Toy robot, hands. Each hand is made of two halves that meet between the second and third fingers, in the plane in which the fingers curl, and this is one of them. The same half serves as the front of the left hand and the back of the right: 200,000 a year.

- The hand has four fingers and a thumb, and looks like a loose fist about 45 mm long.
- It plugs into a forearm that ends at an angle of 25 degrees to it.
- The forearm's opening is 9.1 mm wide. Across the plane where the halves meet it measures 11.1 mm, and narrows to 10.95 mm at the thumb's side. Its centre line passes 2 mm from the wrist point. A wall with its far face 13 mm beyond that point can hold the hand.
- The hand goes into the closed forearm, by hand and without tools, and must stay on when pulled.
- A cuff goes over the wrist first; its inner floor is 1.7 mm below the wrist point.
- The other half has two 3.1 mm sockets, 3.6 mm to the thumb's side, 10.6 mm down, and 5.5 mm to the other side, 12.5 mm down.

The hand has to go in without tools and stay, which asks for a snap. Each half carries a barbed tongue on its outer face. The tongue is 1.6 mm thick and free for 11 mm up to the catch. The barb stands 0.8 mm proud, and must bend in 0.82 mm to pass the opening where it is narrowest. The strain is 3 × 1.6 × 0.82 / (2 × 11²) = 1.6 %, which ABS takes once at assembly. Behind the wall it springs out.

The neck leaves the palm at 25 degrees, within the plane where the halves meet, so palm and neck still draw from the mould in one direction.

This half has two of the fingers and half the thumb. Two 3 mm pegs reach 3.5 mm into the other half and align the joint for cementing. Palm and neck are hollowed, to avoid sink and save material. The top is cut flat as a seat for the cuff. Small grooves mark the knuckles.

CAD program (build123d, mm):

```python
"""Hand peg half."""

from math import acos, atan2, copysign, cos, degrees, radians, sin, tan
from build123d import *

WALL = 1.6
PEG_D = 3
PEG_HOLE = 3.1
TAPER = 0.7
FRONT = Plane.XZ


def rect(u0, u1, v0, v1, r=0):
    return [(u0, v0, r), (u1, v0, r), (u1, v1, r), (u0, v1, r)]


def polar(r, angle, about=(0, 0)):
    return about[0] + r * cos(radians(angle)), about[1] + r * sin(radians(angle))


def stroke(a, b, width):
    """A round-ended bar from a to b."""
    way = degrees(atan2(b[1] - a[1], b[0] - a[0]))
    return [(*polar(width / 2 * 2**0.5, way + turn, end), 0.45 * width) for end, turn in ((a, 135), (a, 225), (b, 315), (b, 45))]


WRIST_AT, WRIST_TURN = (-5, 0, -47), 25  # from the elbow
BULKHEAD_Z = -34
STUB, STUB_W, STUB_SPLIT, BARB = rect(-7.5, 1.5, -52, -31), 5.5, -45, 0.8  # the hand's neck: two barbed tongues that snap into the forearm
HAND_TOP = -1.75
HAND = [(-9.3, 0.5), (7, 0.5), (12.3, -12, 20), (13.3, -22), (12.2, -33, 9), (5.8, -42.3, 7), (-13.4, -45.8, 2.6), (-12.2, -37.6, 2.6), (-2.2, -34, 5), (1.6, -28, 5), (0.4, -19, 5), (-10.2, -13)]
HAND_ROOM = [(-7, -3.6), (6, -3.6), (9.8, -12), (10.7, -22), (9.4, -31.5), (4, -39.5), (-10, -42.4), (-9.5, -39.6), (-0.3, -36), (4.3, -28.5), (2.8, -17.4), (-7.7, -11.5)]
KNUCKLES, HAND_PEGS = [(12.5, -29.5), (9.8, -36.7), (2.4, -43)], [(-3.6, -10.6), (5.5, -12.5)]
THUMB = [((-10.5, -11), (-15, -12), 6.4), ((-16.6, -13.4), (-17.4, -19.6), 8.8), ((-17, -23), (-15.4, -26.4), 7.4), ((-13, -29.2), (-10.6, -31.6), 8.4)]  # from, to, width
WRIST = Location(WRIST_AT, (0, WRIST_TURN, 0))


def contour(on, outline, height, inset=0.0):
    """A closed wire through corners (u, v) or (u, v, radius), drawn inward by inset."""
    points = [Vector(p[0], p[1]) for p in outline]
    hand = copysign(1, sum(a.cross(b).Z for a, b in zip(points, points[1:] + points[:1])))
    lift = lambda p: on.from_local_coords((p.X, p.Y, height))
    corners = []
    for k, p in enumerate(points):
        a, b = (p - points[k - 1]).normalized(), (points[(k + 1) % len(points)] - p).normalized()
        p = p + Vector(-a.Y - b.Y, a.X + b.X) * (hand * inset / (1 + a.dot(b)))
        if len(outline[k]) > 2 and outline[k][2]:
            r, turn = max(outline[k][2] - inset * copysign(1, hand * a.cross(b).Z), 0.2), acos(a.dot(b))
            corners.append([lift(q) for q in (p - a * r * tan(turn / 2), p + (b - a).normalized() * r * (1 / cos(turn / 2) - 1), p + b * r * tan(turn / 2))])
        else:
            corners.append([lift(p)])
    edges = []
    for here, ahead in zip(corners, corners[1:] + corners[:1]):
        edges += [Edge.make_three_point_arc(*here)] if len(here) > 1 else []
        edges.append(Edge.make_line(here[-1], ahead[0]))
    return Wire(edges)


def faceted(rings):
    """A ruled loft through contours whose straight edges are parallel, so that its facets are true planes."""
    faces = [Face(rings[0]), Face(rings[-1])]
    for low, high in zip(rings, rings[1:]):
        for a, b in zip(low.edges(), high.edges()):
            faces.append(Face(Wire.make_polygon([a @ 0, a @ 1, b @ 1, b @ 0])) if a.geom_type == GeomType.LINE else Face.make_surface_from_curves(a, b))
    return Solid(Shell(faces))


def tiers(on, outline, levels, grow=0.0):
    """An outline raised through levels (height, inset): draft, steps and chamfers."""
    return faceted([contour(on, outline, height, inset - grow) for height, inset in levels])


def prism(on, outline, start, end, draft=1.0, grow=0.0):
    """An extrusion that narrows toward its end."""
    if not draft:
        return Solid.extrude(Face(contour(on, outline, start, -grow)), on.z_dir * (end - start))
    return tiers(on, outline, [(start, 0), (end, abs(end - start) * tan(radians(draft)))], grow)


def post(on, at, d, start, end, draft=0.0):
    """A round boss or hole of diameter d at its start; a negative draft widens it."""
    base = Plane(on.from_local_coords((*at, start)), x_dir=on.x_dir + on.y_dir * 0.3, z_dir=on.z_dir * copysign(1, end - start))
    length = abs(end - start)
    return Solid.make_cone(d / 2, d / 2 - length * tan(radians(draft)), length, base) if draft else Solid.make_cylinder(d / 2, length, base)


def turned(on, profile, at=(0, 0)):
    """A revolve of corners (radius, height) about the plane's normal."""
    way = polar(1, 17)
    section = Wire.make_polygon([on.from_local_coords((at[0] + r * way[0], at[1] + r * way[1], h)) for r, h in profile])
    return Solid.revolve(Face(section), 360, Axis(on.from_local_coords((*at, 0)), on.z_dir))


ARM_IN_WRIST = Plane(WRIST.inverse() * Location(FRONT))


def hand_room(side, grow=0.0):
    """The hollows of hand and neck, and the gap that frees the tongue."""
    (x0, low, _), (x1, tip, _), depth = STUB[0], STUB[2], side * (STUB_W - WALL + grow)
    return [prism(FRONT, HAND_ROOM, -side, side * (9.3 + grow), 1, grow), prism(ARM_IN_WRIST, rect(x0, x1, low, STUB_SPLIT + 3), -side, depth - side * 0.1, 1, grow - WALL),
            prism(ARM_IN_WRIST, rect(x0 - 1, x1 + 1, STUB_SPLIT, tip + 1), -side, depth, 1, grow)]


side = 1

arm, x0, (x1, tip, _) = ARM_IN_WRIST, STUB[0][0], STUB[2]
with BuildPart() as part:
    add(tiers(FRONT, HAND, [(side * h, inset) for h, inset in ((0, 0.45), (0.6, 0), (4.8, 0.1), (5.5, 0.9), (9.7, 1), (11, 2))]))
    for start, end, width in THUMB:
        add(tiers(FRONT, stroke(start, end, width), [(0, 0), (side * width * 0.24, 0.25), (side * width * 0.41, 1.3), (side * width / 2, 2.6)]))
    add(prism(FRONT, rect(-15, 15, HAND_TOP, 5), -side / 2, side * 12, -0.6), mode=Mode.SUBTRACT)  # seat for the cuff
    add(prism(arm, STUB, 0, side * STUB_W, 0.6))
    add(faceted([contour(arm, rect(x0 + 0.4, x1 - 0.4, BULKHEAD_Z - 0.05, top), side * h) for h, top in ((STUB_W - 0.3, tip - 0.2), (STUB_W + BARB, BULKHEAD_Z + 0.5))]))
    add([post(FRONT, at, 1.5, side * 0.6, side * 12, -4) for at in KNUCKLES], mode=Mode.SUBTRACT)
    add(hand_room(side), mode=Mode.SUBTRACT)
    if side > 0:
        add([turned(FRONT, [(0, 10), (2, 10), (1.85, 0), (PEG_D / 2, 0), (PEG_D / 2 - 0.04, -3), (PEG_D / 2 - 0.4, -3.5), (0, -3.5)], at) for at in HAND_PEGS])
    else:
        add([post(FRONT, at, PEG_D + 2.4, 0, -10, -TAPER) for at in HAND_PEGS])
        add([post(FRONT, at, PEG_HOLE, 0, -9.2, TAPER) for at in HAND_PEGS], mode=Mode.SUBTRACT)

result = part.part
```
